A patrol robot's lidar stands on a hollow nylon mast. This piece closes the mast and carries the lidar. Heights are from the mast's upper rim.

- Mast: 98 mm outside and 92 mm inside. One 2.9 mm tapping screw comes through its wall on the left and one on the right, 11 mm below the rim.
- Microphone: a 12 mm body enters the mast from the front, 20 mm below the rim, and reaches 16 mm inward.
- Lidar: 1 kg, with a flat base 98 mm across. It has three M3 threads, 7 mm deep, on a radius of 36 mm, one of them at the rear. A cable outlet 14 mm across and 6 mm long hangs from its middle.
- Both joints must keep out water jets (IP55), from -10 to 45 °C.
- The lidar comes off together with this piece, and no screws may show on top.
- 60 a year.

The piece is a lid with a spigot. The spigot, 91.4 mm across and 16 mm deep, slips into the mast with 0.3 mm of play all round and takes the side screws in 2.3 mm pilot holes. A notch 20 mm wide in its lower half clears the microphone.

Each joint gets an O-ring of 2 mm cord, squeezed to 1.55 mm. One lies round the spigot, above the notch, and stops water that enters at the rim. The side screws pass the wall below it, so they are set in sealant. The other lies in the top face, outside the lidar's screws.

The lid is 5 mm thick where the M3 × 10 screws pass from below, which leaves 5 mm of thread in the lidar. Its 44 mm hole clears the cable outlet and leaves room to feed the lead through.

Grooves, notch and cross holes would need several set-ups on machines. Sintered PA12 gives them all in one build, with no tool for 60 a year.

CAD program (build123d, mm):

```python
"""Mast top."""

from functools import cache
from build123d import *

MAST_D = 98
MAST_WALL = 3
SEAT_H = 9
MIC_BODY = 12
LIDAR_SCREW_R = 36
CLEAR = {2.5: 2.7, 3: 3.4, 4: 4.5, 5: 5.5, 6: 6.6, 8: 9}
TAPPING_PILOT = 2.3  # for 2.9 mm screws in nylon
UP = (Align.CENTER, Align.CENTER, Align.MIN)
CUT = Mode.SUBTRACT


def facing(at, way, across=None):
    """The place at a point whose z axis points the given way."""
    return Plane(at, x_dir=across, z_dir=way).location


def chamfered(corners):
    """(radius, z) points of a turned outline from its (diameter, z) or (diameter, z, chamfer) corners."""
    points = [Vector(c[0] / 2, c[1]) for c in corners]
    out = []
    for k, corner in enumerate(corners):
        ways = [(points[j % len(points)] - points[k]).normalized() for j in (k - 1, k + 1)]
        out += [points[k] + way * corner[2] for way in ways] if len(corner) > 2 else [points[k]]
    return [(p.X, p.Y) for p in out]


def outline(points, mode=Mode.ADD):
    """A polygon in the running sketch, whichever way round its points go."""
    area = sum(a[0] * b[1] - a[1] * b[0] for a, b in zip(points, [*points[1:], points[0]]))
    Polygon(*(points if area > 0 else points[::-1]), align=None, mode=mode)


def half_section(*corners):
    """The sketch that is revolved about z for a turned piece."""
    with BuildSketch(Plane.XZ) as sketch:
        outline(chamfered(corners))
    return sketch.sketch


def disc(d, z0, z1, mode=Mode.ADD):
    with Locations((0, 0, min(z0, z1))):
        Cylinder(d / 2, abs(z1 - z0), align=UP, mode=mode)


def block(length, width, z0, z1, mode=Mode.ADD):
    with Locations((0, 0, min(z0, z1))):
        Box(length, width, abs(z1 - z0), align=UP, mode=mode)


@cache
def make_ring(bore, outside, z0, z1):
    """A plain ring, here the room that an O-ring's groove takes."""
    with BuildPart() as ring:
        disc(outside, z0, z1)
        disc(bore, z0, z1, CUT)
    return ring.part


MAST_GROOVE = (86.2, 91.8, 0, 1.55)
SPIGOT_GROOVE = (88.9, MAST_D, -4.8, -2)
SEAT_SCREW_DROP = 11


@cache
def make_lidar_seat():
    spigot = MAST_D - 2 * MAST_WALL - 0.6
    with BuildPart() as seat:
        revolve(half_section((44, SEAT_H), (MAST_D, SEAT_H, 0.5), (MAST_D, 0, 0.5), (spigot, 0), (spigot, -16, 1),
                             (80, -16), (80, SEAT_H - 5), (44, SEAT_H - 5)), Axis.Z)
        add([make_ring(*SPIGOT_GROOVE), Pos(0, 0, SEAT_H - MAST_GROOVE[3]) * make_ring(*MAST_GROOVE)], mode=CUT)
        with Locations((0, -MAST_D / 2)):
            block(MIC_BODY + 8, 24, -8, -16, CUT)  # clears the microphone
        with PolarLocations(LIDAR_SCREW_R, 3, 90):
            disc(CLEAR[3], 0, SEAT_H, CUT)
        with Locations(facing((0, 0, -SEAT_SCREW_DROP), (1, 0, 0))):
            disc(TAPPING_PILOT, -MAST_D, MAST_D, CUT)
    return seat.part


result = make_lidar_seat()
```
